This tube carries one rear rotor of a spraying drone. One design serves left and right; on the left it lies upside down.

Distances run outward from the hinge's flange:
- Bonded spigot inside the first 45 mm, made to suit your bore. An M5 stud enters it radially at 30 mm, level, on the hinge pin's side.
- Antenna clamps for a 40 mm tube, centred at 173 mm. A 2.5 mm lead leaves on each side at 183 mm, level, through a grommet for a 6 mm hole.
- The rotor pod's 40.1 mm sleeve begins at 585 mm and has its stop at 655 mm. An M4 screw from below at 644 mm sets the pod upright.
- Rotor axis at 713 mm, 235 N upward. It may rise 12 mm at most, counted from the spigot's end.
- Inside run leads of 9, 4, 2.5 and 2.5 mm and an 8 mm hose.

Outdoors, with spray and washing. 600 a year.

Stiffness decides the wall. From the spigot's end to the rotor is 668 mm. With 40 x 1.5 mm aluminium tube, the rise is 235 x 668³ / (3 x 69,000 x 33,666) = 10 mm, within the 12 allowed. A 1 mm wall would give 14.5 mm. Stress at the spigot's end is 235 x 668 / 1,683 = 93 MPa, about a third of 6061-T6's yield.

The arm is drawn tube, sawn to 655 mm so that it meets the pod's stop, drilled in a jig and anodised. The 37 mm bore has ample room for the leads and hose.

The 5.5 mm stud hole and both 6 mm antenna holes sit in the side walls, at mid-height, because thrust stresses the top and bottom. The pod's 4.5 mm screw hole has to be in the underside. I drill it through top and bottom, so the tube also works upside down. There, 69 mm from the rotor, bending is only 16 N m.

The part in build123d (millimetres):

```python
"""Rear arm. x runs outward from the hinge's fold face; the tube starts on the flange at x = 12, so each x is 12 more than the brief's distance."""

from build123d import *

BASE = (Align.CENTER, Align.CENTER, Align.MIN)
CUT = Mode.SUBTRACT
CLEAR = {3: 3.4, 4: 4.5, 5: 5.5, 6: 6.6, 8: 8.5}
FRONT_REACH, REAR_REACH = 578, 725  # fold face to rotor shaft
TUBE_D, TUBE_WALL = 40, 1.5
FRONT_STUB, REAR_STUB = 50, 160
LEAF_T = 12
SPIGOT_SCREW = 30
CATCH_THREAD = 5
HOSE_HOLE_D, FRONT_HOSE_AT, REAR_HOSE_AT = 16, 95, -70
MAST_AT, MAST_HOLE_AT, MAST_HOLE_D = 185, 10, 6
TUBE_END = -58
TWIST_SCREW = -69
PIN_SIDE, LOCK_SIDE, UNDERSIDE, TOPSIDE = (0, 1, 0), (0, -1, 0), (0, 0, -1), (0, 0, 1)


def tube(start, end, holes):
    """A tube along x, with holes (x, diameter, walls); a wall is named by the way that it faces."""
    with BuildPart() as part:
        with BuildSketch(Plane.YZ.offset(start)):
            Circle(TUBE_D / 2)
            Circle(TUBE_D / 2 - TUBE_WALL, mode=CUT)
        extrude(amount=end - start)
        for x, d, walls in holes:
            for wall in walls:
                with Locations(Plane((x, 0, 0), z_dir=wall)):
                    Cylinder(d / 2, TUBE_D, align=BASE, mode=CUT)
    return part.part


def arm_holes(reach):
    """For the ball stud, and for the pod's twist screw, which takes either wall as the left tubes lie upside down."""
    return [(LEAF_T + SPIGOT_SCREW, CLEAR[CATCH_THREAD], [PIN_SIDE]), (reach + TWIST_SCREW, CLEAR[4], [UNDERSIDE, TOPSIDE])]


TUBES = {"Front arm": (LEAF_T, FRONT_REACH + TUBE_END, [*arm_holes(FRONT_REACH), (FRONT_HOSE_AT, HOSE_HOLE_D, [PIN_SIDE])]),
         "Rear arm": (LEAF_T, REAR_REACH + TUBE_END, [*arm_holes(REAR_REACH), (MAST_AT + MAST_HOLE_AT, MAST_HOLE_D, [PIN_SIDE, LOCK_SIDE])]),
         "Front stub": (-LEAF_T - FRONT_STUB, -LEAF_T, []),
         "Rear stub": (-LEAF_T - REAR_STUB, -LEAF_T, [(-LEAF_T - SPIGOT_SCREW, CLEAR[4], [PIN_SIDE]), (REAR_HOSE_AT, HOSE_HOLE_D, [LOCK_SIDE])])}

result = tube(*TUBES['Rear arm'])
```
